Mechanics reach the wiring in a drone's centre wing through an opening in its curved lower skin of 0.8 mm plywood, 190 mm along the span and 144 mm along the chord, with 4 mm corners. The wing has a NACA 2415 section, whose chord shrinks evenly from 520 mm at the aircraft's middle to 200 mm at 2400 mm out. The opening's middle lies 350 mm out and 156 mm ahead of the straight trailing edge. We need its cover, 60 a year. From the opening's middle, M3 inserts wait at ±90 mm along the span and ±63 mm along the chord, in a nylon frame, bonded to the skin, whose ledge lies 0.9 mm below the outer surface and is 10 mm wide at the two ends and 2 mm along the long sides. The wing's spar crosses the front of the opening, 6 mm above the ledge's level at the nearest. The wing flies at 25 m/s in rain and sun, from -20 to 60 °C.

Air load is small: 383 Pa over 0.027 m² is about 10 N, shared by four screws. What matters is that the cover matches the wing's curve, lies flat on its ledge and can be handled without cracking.

A plate that ended flush would be only 0.9 mm thick. I let it stand 0.6 mm proud, which makes 1.5 mm, and accept the small step in the airflow. An even plate of that thickness is still too limp. If the 383 Pa act outwards, it is a beam of 143 x 1.5 mm between screws 180 mm apart, and at 1700 MPa it would bow 5 x 0.055 x 180⁴ / (384 x 1700 x 40) = 11 mm off its ledge. So a rib 4 mm wide and 5 mm high runs all round its inner face, 1 mm inside the ledge, as heat moves the rib's ends out by 0.34 mm. It raises the second moment of area from 40 to about 480 mm⁴, cuts the bow to 11 x 40 / 480 = 0.9 mm and clears the spar by 1 mm.

Nylon printed from powder takes the curve straight from the wing's section, without a tool for a part made 60 times a year, and it is tough in the cold. The outline is 0.6 mm inside the opening on every side. From 20 to 60 °C nylon grows by about 0.4% and plywood hardly at all, so each end moves out by 0.38 mm, and a gap of 0.4 mm would leave no room for paint. Round 3.4 mm holes would clear the M3 screws by 0.2 mm all round, but 90 mm from the middle the heat asks for 0.36 mm, so the plate would bind and bow. The four holes are therefore slots, 3.4 mm wide and 4.4 mm long, that point at the cover's middle, with 7 mm washers under the screws' heads. They give 0.7 mm each way, and the screws, 110 mm from the middle on the diagonal, need 0.44 mm. The screws have a locking patch and are only drawn snug, so that the cover can slide under them. Wider round holes won't do: the cover must bear on the rims of the 4 mm inserts, or the screws can pull them out of the ledge.

The model, in FreeCAD:

```python
"""Right access cover, drawn in the wing's frame.

x runs out along the right wing from the aircraft's middle, y forward from the trailing edge, z up from the chord plane.
The opening's middle is at x = 350, y = 156, and the cover's outer face looks down.
"""

import math
import FreeCAD as App
import Part
from FreeCAD import Vector


class Panel:
    """A lifting surface of a NACA four-digit section, with a straight trailing edge."""

    def __init__(self, chord, taper, thick, camber, skin, tail):
        self.chord = chord  # at x = 0
        self.taper = taper  # chord lost a millimetre of span
        self.thick = thick
        self.camber = camber
        self.skin = skin
        self.tail = tail  # half the gap between the skins at the trailing edge


BOND = 0.1  # glue line
CLEAR = {2.9: 3.2, 3: 3.4, 4: 4.5, 5: 5.5, 6: 6.6}  # ISO 273 clearance holes
ROOT_CHORD, TIP_CHORD, TIP_X = 520, 200, 2400
WING = Panel(ROOT_CHORD, (ROOT_CHORD - TIP_CHORD) / TIP_X, 0.15, 0.02, 0.8, BOND / 2)  # NACA 2415
ACCESS = ((255, 445), (84, 228))  # covers under the inner wing: x, y
COVER_PROUD = 0.6
LEDGE_END = 10
LEDGE_SIDE = 2
WINDOW_R = 4
COVER_GAP = 0.6  # all round; at 60 C each end moves out by 0.38
RIB_W, RIB_H, RIB_GAP = 4, 5, 1  # the stiffening rib; its gap to the ledge
SLOT_L = 4.4  # for M3 screws with 7 mm washers, drawn up only snug


def upright(x, y, radius):
    """All that lies above and below a rectangle between limits, with round corners."""
    box = Part.makeBox(x[1] - x[0], y[1] - y[0], 200, Vector(x[0], y[0], -100))
    return box.makeFillet(radius, [e for e in box.Edges if e.BoundBox.ZLength > 100])


def inset(limits, by):
    return min(limits) + by, max(limits) - by


def chord(p, x):
    return p.chord - p.taper * abs(x)


def contour(p, x, s):
    """The outer surface: s runs from -1 at the trailing edge below, through 0 at the nose, to 1 above."""
    u, c = s * s, chord(p, x)
    half = 5 * p.thick * (0.2969 * abs(s) - 0.126 * u - 0.3516 * u**2 + 0.2843 * u**3 - 0.1036 * u**4)
    mean = p.camber * (u * (0.8 - u) / 0.16 if u < 0.4 else (0.2 + 0.8 * u - u * u) / 0.36)
    return c * (1 - u), c * mean + math.copysign(c * half + (p.skin + p.tail) * u, s)


def under(p, x, s, depth):
    """The point that lies so deep under the surface, in the same section."""
    (y, z), (y0, z0), (y1, z1) = (contour(p, x, s + ds) for ds in (0, -1e-4, 1e-4))
    run = math.hypot(y1 - y0, z1 - z0)
    ny, nz = (z0 - z1) / run, (y1 - y0) / run
    sweep = sum((a - b) * n for a, b, n in zip(contour(p, abs(x) + 1, s), (y, z), (ny, nz)))
    return x, y + ny * depth * math.hypot(1, sweep), z + nz * depth * math.hypot(1, sweep)


def station(p, x, y, side, depth=0):
    """The s at which the upper (1) or lower (-1) surface passes y."""
    low, high = 0, 1
    for _ in range(30):
        s = (low + high) / 2
        low, high = (s, high) if under(p, x, side * s, depth)[1] > y else (low, s)
    return side * s


def height(p, x, y, side, depth=0):
    return under(p, x, station(p, x, y, side, depth), depth)[2]


def on_skin(p, x, y, side, depth=0):
    """A place on the skin, with z pointing out of it."""
    a, b, c = (Vector(u, v, height(p, u, v, side, depth)) for u, v in ((x, y), (x + 0.1, y), (x, y + 0.1)))
    x_dir = (b - a).normalize()
    z_dir = (x_dir.cross(c - a) * side).normalize()
    return App.Placement(a, App.Rotation(x_dir, z_dir.cross(x_dir), z_dir, "ZXY"))


def curve(points):
    spline = Part.BSplineCurve()
    spline.interpolate(Points=points, Parameters=[k / (len(points) - 1) for k in range(len(points))])
    return spline.toShape()


def closed(first, second):
    """A wire through two runs of points: smooth along each run, straight from one to the next."""
    return Part.Wire([
        curve(first),
        Part.LineSegment(first[-1], second[0]).toShape(),
        curve(second),
        Part.LineSegment(second[-1], first[0]).toShape(),
    ])


def patch(p, side, x, y, depths):
    """A plate with round corners that follows the skin, between two depths under it."""
    (x0, x1), (y0, y1) = inset(x, -1), inset(y, -1)

    def line(u, depth):
        return [Vector(u, v, height(p, u, v, side, depth)) for v in (y0 + (y1 - y0) * k / 8 for k in range(9))]

    sections = [closed(line(u, depths[0]), line(u, depths[1])[::-1]) for u in (x0, x1)]
    plate = Part.makeLoft(sections, True, True)
    return plate.common(upright(x, y, WINDOW_R)).Solids[0]


def cover_screws(p, side, window):
    return [on_skin(p, x, y, side, -COVER_PROUD) for x in inset(window[0], LEDGE_END / 2) for y in inset(window[1], 9)]


def make_slot(length, width, depth):
    """A slot along x, cut so deep both ways from its middle."""
    r = width / 2
    a = length / 2 - r
    outline = Part.Wire([
        Part.LineSegment(Vector(-a, -r, -depth), Vector(a, -r, -depth)).toShape(),
        Part.Arc(Vector(a, -r, -depth), Vector(a + r, 0, -depth), Vector(a, r, -depth)).toShape(),
        Part.LineSegment(Vector(a, r, -depth), Vector(-a, r, -depth)).toShape(),
        Part.Arc(Vector(-a, r, -depth), Vector(-a - r, 0, -depth), Vector(-a, -r, -depth)).toShape(),
    ])
    return Part.Face(outline).extrude(Vector(0, 0, 2 * depth))


def make_cover(p, side, window):
    """A rib inside the ledge stiffens it; its slots point at its middle, so that it can grow in the heat."""
    x, y = window
    rib_x, rib_y = inset(x, LEDGE_END + RIB_GAP), inset(y, LEDGE_SIDE + RIB_GAP)
    cover = patch(p, side, inset(x, COVER_GAP), inset(y, COVER_GAP), (-COVER_PROUD, p.skin + BOND))
    rib = patch(p, side, rib_x, rib_y, (0, p.skin + BOND + RIB_H))
    rib = rib.cut(upright(inset(rib_x, RIB_W), inset(rib_y, RIB_W), WINDOW_R))
    cover = cover.fuse(rib).removeSplitter()
    slot = make_slot(SLOT_L, CLEAR[3], 4)
    for at in cover_screws(p, side, window):
        turn = side * math.degrees(math.atan2(at.Base.y - sum(y) / 2, at.Base.x - sum(x) / 2))
        place = at * App.Placement(Vector(), App.Rotation(Vector(0, 0, 1), turn))
        cover = cover.cut(slot.transformed(place.toMatrix()))
    return cover


result = make_cover(WING, -1, ACCESS)
Part.show(result)
```
